- A drone's payload cradle hangs on rubber isolators at four corners. This piece joins one corner's three isolators to the hanger above them.
- Datum: the axis of the rail that the hanger grips, at the middle of the hanger's thickness, x outward and y along the aircraft, away from its middle.
- Above: the hanger's flat end, x = -18 to 12 and 10 mm wide, with M3 threads at x = -11 and 4, y = 0.
- Below: isolators 13 mm in diameter, 10 mm at their ends, with 4 mm M3 studs pointing up, at (18, -7), (32, -4) and (15, 20).
- Also below: a safety pin with a 3 mm M3 end, undercut for 0.5 mm next to its shoulder, at (21, 7).
- The four corners mirror each other, and one part number should serve them all.
- Load: 5 kg of cradle, battery and payload on four corners, at three times its weight on landing. That is 37 N down on each.
- Needed: 600 a year.

All the fixings lie in one plane, so a flat plate does the job. It has no upper or lower side, and turning it over gives the mirrored corner. It is laser-cut from 6061 aluminium, and its threads are tapped.

The thickness is 3 mm, which gives the studs six turns of M3 and the safety pin five. The two holes under the hanger are 3.3 mm, for screws that pass up into it.

The outline follows the fixings, from 16 mm at the hanger's inner end to a wider field round the isolators, with 3 mm corners. The isolators' common centre lies about 18 mm beyond the outer hanger screw, so 37 N bends the plate there with 0.65 N m. Over some 29 mm of width that is about 15 MPa.

The model, in CadQuery:

```python
"""Hanger foot."""

import cadquery as cq

CLEAR = {2: 2.3, 2.5: 2.8, 3: 3.3, 4: 4.2}  # clearance holes by screw size
TOP_RAIL_X = 74
HANGER_Y = 80
HANGER_SCREWS = (-11, 4)
FOOT_T, FOOT_OUTLINE = 3, [(56, 72), (56, 88), (82, 108), (92, 108), (113, 82), (113, 66), (84, 66), (78, 72)]
ISOLATORS = [(92, 73), (106, 76), (89, 100)]
DROP_PIN_AT = (95, 87)


def about_hanger(points):
    return [(x - TOP_RAIL_X, y - HANGER_Y) for x, y in points]


foot = (
    cq.Workplane("XY")
    .polyline(about_hanger(FOOT_OUTLINE))
    .close()
    .extrude(FOOT_T / 2, both=True)
    .edges("|Z")
    .fillet(3)
    .faces(">Z")
    .workplane(origin=(0, 0, 0))
    .pushPoints(about_hanger([*ISOLATORS, DROP_PIN_AT]))
    .hole(3)
    .faces(">Z")
    .workplane(origin=(0, 0, 0))
    .pushPoints([(x, 0) for x in HANGER_SCREWS])
    .hole(CLEAR[3])
)

result = foot
```
